Link a lift cylinder's piston rod to the bar that it raises and lowers. The bar has its own guide rods, so the link must not force the piston rod sideways, yet it may have only about half a millimetre of lost motion.

All heights are from the piston rod's end face, downwards. The piston rod is 8 mm thick, has spanner flats, and is tapped M4, 10 mm deep. The bar's top face lies at 29.5 mm and its underside at 39.5 mm; the hole through it is 9 mm. There is free room and access beneath it.

The rod pulls up with 83 N at most, and in a fault pushes down with 100 N. Strokes repeat for days in life tests. Dry room. Two a year are needed.

The link is turned from stainless 303, which cuts cleanly and needs only passivating. An 8 mm shank runs through the 9 mm hole with 0.5 mm to each side, so the guide rods alone place the bar.

A 12 mm collar, 3 mm thick, ends 29.1 mm down, 0.4 mm above the bar. The shank's lower shoulder is level with the bar's underside. An M6 nut draws a washer tight against that shoulder, not against the bar, so the 0.4 mm of end play cannot be tightened away. The collar pushes on a ring 12 mm outside and 9 mm inside: 100 / 49 = 2 MPa.

The upper end is M4, 8 mm long, for the 10 mm deep thread. Its 3 mm relief groove is the weakest section: 83 / 7.1 = 12 MPa. A 3 mm cross hole takes a tommy bar while a spanner holds the piston rod. Days of strokes could shake plain threads loose, so the M4 end and the M6 nut are both fitted with medium threadlocker. Each end is turned up to the collar in its own chucking.

The model, in FreeCAD:

```python
"""Rod extension. Its M4 end goes into the piston rod above z = 0. Under the upper bar, a nut draws a washer against the M6 end's shoulder."""

import FreeCAD as App
import Part
from FreeCAD import Vector

RIGHT, UP = Vector(1, 0, 0), Vector(0, 0, 1)
LEAD_IN = 0.5
SHAFT_Z = 365
HOUSING_AXIS = 13
CROSSBAR = (560, 60, 8)
CROSSBAR_TOP = SHAFT_Z - HOUSING_AXIS
CROSSBAR_Z = CROSSBAR_TOP - CROSSBAR[2]
CYLINDER_L = 75
PISTON_ROD, ROD_OUT = 8, 4.5
UPPER_BAR = (560, 40, 10)
UPPER_Z = 225
PISTON_TIP = CROSSBAR_Z - CYLINDER_L - ROD_OUT
EXTENSION_L, EXTENSION_HOLE, EXTENSION_HOLE_Z = PISTON_TIP - UPPER_Z, 3, -12
THRUST_D = 12
THRUST_T = 3
END_PLAY = 0.4
THRUST_Z = UPPER_BAR[2] + END_PLAY - EXTENSION_L
EXTENSION_ENDS = {4: (8, 3, 1.6), 6: (10, 4.6, 2)}  # thread: length, relief diameter, relief width

rod = Part.makeCylinder(PISTON_ROD / 2, EXTENSION_L, Vector(0, 0, -EXTENSION_L))
pieces = [Part.makeCylinder(THRUST_D / 2, THRUST_T, Vector(0, 0, THRUST_Z))]
tips = []
for size, shoulder, out in ((4, Vector(0, 0, 0), UP), (6, Vector(0, 0, -EXTENSION_L), -UP)):
    length, relief, width = EXTENSION_ENDS[size]
    pieces.append(Part.makeCylinder(relief / 2, width, shoulder, out))
    pieces.append(Part.makeCylinder(size / 2, length - width, shoulder + out * width, out))
    tips.append((shoulder + out * length).z)
rod = rod.multiFuse(pieces).removeSplitter()

end_edges = [e for e in rod.Edges if any(abs(e.CenterOfMass.z - z) < 0.001 for z in tips)]
rod = rod.makeChamfer(LEAD_IN, end_edges)

# for a tommy bar
hole = Part.makeCylinder(EXTENSION_HOLE / 2, 2 * PISTON_ROD, Vector(-PISTON_ROD, 0, EXTENSION_HOLE_Z), RIGHT)
rod = rod.cut(hole)

result = rod
Part.show(result)
```
